**Armature guide for a small DC solenoid**

- Job: guide the sliding steel armature of a guard lock's solenoid and keep it off the steel plate round it. Magnetic flux must cross from plate to armature, but must not bypass the working gap between armature and pole.
- Datum: the top face of the yoke's base, on the solenoid's axis. Heights are above it.
- Pole: 12.4 mm across, fixed, from 0 to 17.2 mm.
- Armature: 12.3 mm across. It spans 14.7 to 42.5 mm when drawn in and 18.2 to 46 mm when released.
- Yoke plate: a 13.1 mm hole from 38.5 to 42.5 mm.
- Coil former: a bore of 13.2 mm at its narrowest, from 0 to 38.3 mm.
- Above: a fixed flat ring, 9 to 15.5 mm across, at 46 mm.
- Duty: 500,000 cycles of 3.5 mm each way, in a sealed housing at -20 to 60 °C outside, with the coil's heat added.
- Quantity: 30,000 a year.

The room for this part is a thin ring: between the 12.4 mm pole and the plate's 13.1 mm hole there is 0.35 mm a side. A wall of 0.25 mm leaves 0.05 mm of play on each face, so the tube is 13 mm outside and 12.5 mm inside. The armature then has 0.1 mm a side to slide in.

The wall must be thin for the magnet too. From plate to armature the flux crosses 0.05 + 0.25 + 0.1 = 0.4 mm, and each tenth more would cost pull.

I choose brass because it is not magnetic. A steel tube would bridge the working gap and lead flux past it. Brass also gives the steel armature a different metal to slide on.

The shape is a plain tube, so it is sawn from drawn stock and needs no forming tool. At 45.5 mm long it stands on the yoke's base and ends 0.5 mm below the fixed ring. These two faces keep it in place, so it has no flange and no fastening.

The part in FreeCAD (millimetres):

```python
"""Guide tube."""

import FreeCAD as App
import Part
from FreeCAD import Vector

LENGTH = 165
COLLAR_L = 23.5
YOKE_Z = 93.5
YOKE_T = 2
GUIDE_D = 13
GUIDE_WALL = 0.25
GUIDE_L = LENGTH - COLLAR_L - 0.5 - YOKE_Z - YOKE_T

outer = GUIDE_D
inner = GUIDE_D - 2 * GUIDE_WALL
length = GUIDE_L

result = Part.makeCylinder(outer / 2, length).cut(Part.makeCylinder(inner / 2, length))
Part.show(result)
```
